We need a post that holds a robot's cable harness at the top of its twisting length. The harness rises vertically through a cast-iron deck, and the post turns with that deck.

Take the harness axis at deck level as datum. The deck offers two M8 threads, 119 mm behind the axis and 32 mm apart. A bought ring clamp grips the harness 465 mm above the deck. The clamp has an M10 stud, and its ring centre stands 75 mm from the face it is screwed to.

As the harness twists it can pull sideways at the clamp with 100 N. A few millimetres of give do no harm. The place sees wood dust and some spray. One post per robot, 300 a year.

The post is a tall bracket with one bend, so I cut and fold it from 8 mm mild steel and powder coat it. No weld is needed, and the sheet is thick enough to take the clamp's M10 thread directly.

The upright is 60 mm wide. A pull of 100 N at 465 mm bends it with 46.5 N m. Its section modulus is 60 × 8² / 6 = 640 mm³, which gives 73 MPa, well within S235. The top moves about 6 mm, which the harness allows.

The clamp needs its face 75 mm from the harness axis, so the upright stands there and the foot points away from the harness. That puts the two 9 mm screw holes 44 mm behind the clamp's face, clear of the bend and open to a key from above. The upright ends 20 mm above the clamp's thread.

The model, in build123d:

```python
"""Clamp post. The origin lies on the deck, 87 mm behind the harness axis; +Y points away from the harness, +Z up."""

import math
from collections import namedtuple
from build123d import *

X, Y, Z = Vector(1, 0, 0), Vector(0, 1, 0), Vector(0, 0, 1)


def frame(at, z, x=None):
    """A place whose z axis points along z."""
    z = Vector(z)
    return Plane(origin=at, z_dir=z, x_dir=x or (X if abs(z.X) < 1e-9 else Z.cross(z))).location


PITCH = {3: 0.5, 4: 0.7, 5: 0.8, 6: 1, 8: 1.25, 10: 1.5, 12: 1.75, 16: 2, 20: 2.5}
CLEAR = {3: 3.4, 4: 4.5, 5: 5.5, 6: 6.6, 8: 9, 10: 11, 12: 13.5, 16: 17.5, 20: 22}
HEAD = {3: 5.5, 4: 7, 5: 8.5, 6: 10, 8: 13, 10: 16, 12: 18, 16: 24, 20: 30}


def polar(r, angle):
    return r * math.cos(math.radians(angle)), r * math.sin(math.radians(angle))


def corners(w, h, x=0, y=0):
    return [(x + i * w / 2, y + j * h / 2) for i, j in ((-1, -1), (1, -1), (1, 1), (-1, 1))]


def point(place, *p):
    return (place * Pos(*p)).position


def way(place, v):
    return point(place, v) - place.position


def outline(points):
    """A face through corners (x, y), or (x, y, radius) where they are rounded."""
    p, stops, edges = [Vector(*q[:2]) for q in points], [], []
    for k, q in enumerate(points):
        a, b = (p[k - 1] - p[k]).normalized(), (p[(k + 1) % len(p)] - p[k]).normalized()
        if len(q) > 2 and q[2]:
            half = math.acos(a.dot(b)) / 2
            back = q[2] / math.tan(half)
            stops.append([p[k] + a * back, p[k] + (a + b).normalized() * (q[2] / math.sin(half) - q[2]), p[k] + b * back])
        else:
            stops.append([p[k]])
    for here, following in zip(stops, stops[1:] + stops[:1]):
        if len(here) == 3:
            edges.append(Edge.make_three_point_arc(*here))
        if (here[-1] - following[0]).length > 1e-6:
            edges.append(Edge.make_line(here[-1], following[0]))
    return Face(Wire(edges))


def oblong(w, h, r=0, x=0, y=0):
    return outline([(*c, r) for c in corners(w, h, x, y)])


def disc(d, x=0, y=0):
    return Pos(x, y) * Face(Wire.make_circle(d / 2))


def hull(*circles):
    """The face that a band round circles (x, y, r), given anticlockwise, encloses."""
    pairs = list(zip(circles, circles[1:] + circles[:1]))
    leave = [math.degrees(math.atan2(b[1] - a[1], b[0] - a[0]) - math.acos((a[2] - b[2]) / math.dist(a[:2], b[:2]))) for a, b in pairs]
    edges = []
    for k, (a, b) in enumerate(pairs):
        span = (leave[k] - leave[k - 1]) % 360
        arc = [Vector(*a[:2]) + polar(a[2], leave[k] - span * f) for f in (1, 0.5, 0)]
        edges += [Edge.make_three_point_arc(*arc), Edge.make_line(arc[2], Vector(*b[:2]) + polar(b[2], leave[k]))]
    return Face(Wire(edges))


def half_section(points):
    """The sketch of a round piece from corners (r, z), to be revolved about Z."""
    return Plane.XZ * outline(points)


def turned(points, at=Location()):
    return at * Rot(0, 0, 200) * Solid.revolve(half_section(points), 360, Axis.Z)


def slab(sketch, z0, z1, at=Location(), low=0, high=0):
    """A sketch extruded from z0 to z1, its lower and upper edges rounded."""
    solid = Solid.extrude(Pos(0, 0, z0) * sketch, Z * (z1 - z0))
    for radius, end in ((low, 0), (high, -1)):
        if radius:
            solid = solid.fillet(radius, solid.faces().sort_by(Axis.Z)[end].edges())
    return at * solid


def cut(*solids):
    add(list(solids), mode=Mode.SUBTRACT)


Drilled = namedtuple("Drilled", "at along d depth thread full pitch flat", defaults=(0, 0, 0, False))


def tapped(at, along, thread, full, pitch=None):
    pitch = pitch or PITCH[thread]
    return Drilled(Vector(at), Vector(along), round(thread - pitch + 0.01, 1), full + 3 * pitch, thread, full, pitch)


class Slotted(Drilled):
    """A dowel's hole, drawn out 1 mm along the radius; this post has none."""


def drill(holes):
    tools = [slab(hull((-0.5, 0, h.d / 2), (0.5, 0, h.d / 2)), -0.5, h.depth, frame(h.at, h.along, (h.at.X, h.at.Y, 0))) for h in holes if isinstance(h, Slotted)]
    for h in (h for h in holes if not isinstance(h, Slotted)):
        mouth = [(h.thread / 2, -0.5), (h.thread / 2, h.full), (h.d / 2, h.full)] if h.thread else [(h.d / 2, -0.5)]
        tip = h.depth + (0 if h.flat else 0.3 * h.d)
        tools.append(turned([(0, -0.5), *mouth, (h.d / 2, h.depth), (0, tip)], frame(h.at, h.along)))
    cut(*tools)


def seen_from(place, holes):
    """Holes of a link's frame, in the frame of the piece at that place."""
    return [h._replace(at=point(place.inverse(), h.at), along=way(place.inverse(), h.along)) for h in holes]


class Screws:
    """A pattern of ISO 4762 screws, class 12.9, set with thread lock: their heads bear on the plane "on", and they pass through "grip"."""

    def __init__(self, size, length, grip, on, spots):
        self.size, self.length, self.grip, self.out = size, length, grip, way(on, Z)
        self.places = [on * Pos(*spot) for spot in spots]
        self.clear = [Drilled(p.position, -self.out, CLEAR[size], grip + 0.5) for p in self.places]
        self.taps = [tapped(point(p, 0, 0, -grip), -self.out, size, length - grip + 2 * PITCH[size]) for p in self.places]

    def sunk(self, depth):
        return [Drilled(h.at + self.out * depth, h.along, HEAD[self.size] + 2, depth, flat=True) for h in self.clear] + self.clear


STOUT = 8
POST_SCREWS, POST_H = Screws(8, 20, STOUT, Pos(0, 0, STOUT), [(-16, 32), (16, 32)]), 465  # the post holds the harness at the top of its twisting length
Sheet = namedtuple("Sheet", "t plate walls holes", defaults=((), ()))
Wall = namedtuple("Wall", "a b sketch")
STUD = 10  # thread of the hose clamps


def pierced(sketch, screws, at):
    """A sketch with the clearance holes of a screw pattern; at is where the sketch lies."""
    return sketch - [disc(h.d, h.at.X, h.at.Y) for h in seen_from(at, screws.clear)]


CLAMP_POST = Sheet(STOUT, pierced(outline([(-30, 4), (30, 4), (30, 46, 8), (-30, 46, 8)]), POST_SCREWS, Location()),
                   [Wall((-30, 4), (30, 4), outline([(0, 16), (60, 16), (60, POST_H + 20, 12), (0, POST_H + 20, 12)]))], [tapped((0, -12, POST_H), Y, STUD, 11)])
s = CLAMP_POST

with BuildPart() as piece:
    extrude(s.plate, s.t, Z)
    for w in s.walls:
        edge = Vector(*w.b) - w.a
        out = edge.normalized().cross(Z)
        at = frame(w.a, out, edge)
        revolve(at * oblong(edge.length, s.t, 0, edge.length / 2, s.t / 2), Axis((*w.a, 2 * s.t), -edge), 90)
        extrude(at * Pos(0, 0, s.t) * w.sketch, s.t, out)
    if s.holes:
        drill(s.holes)

result = piece.part
```
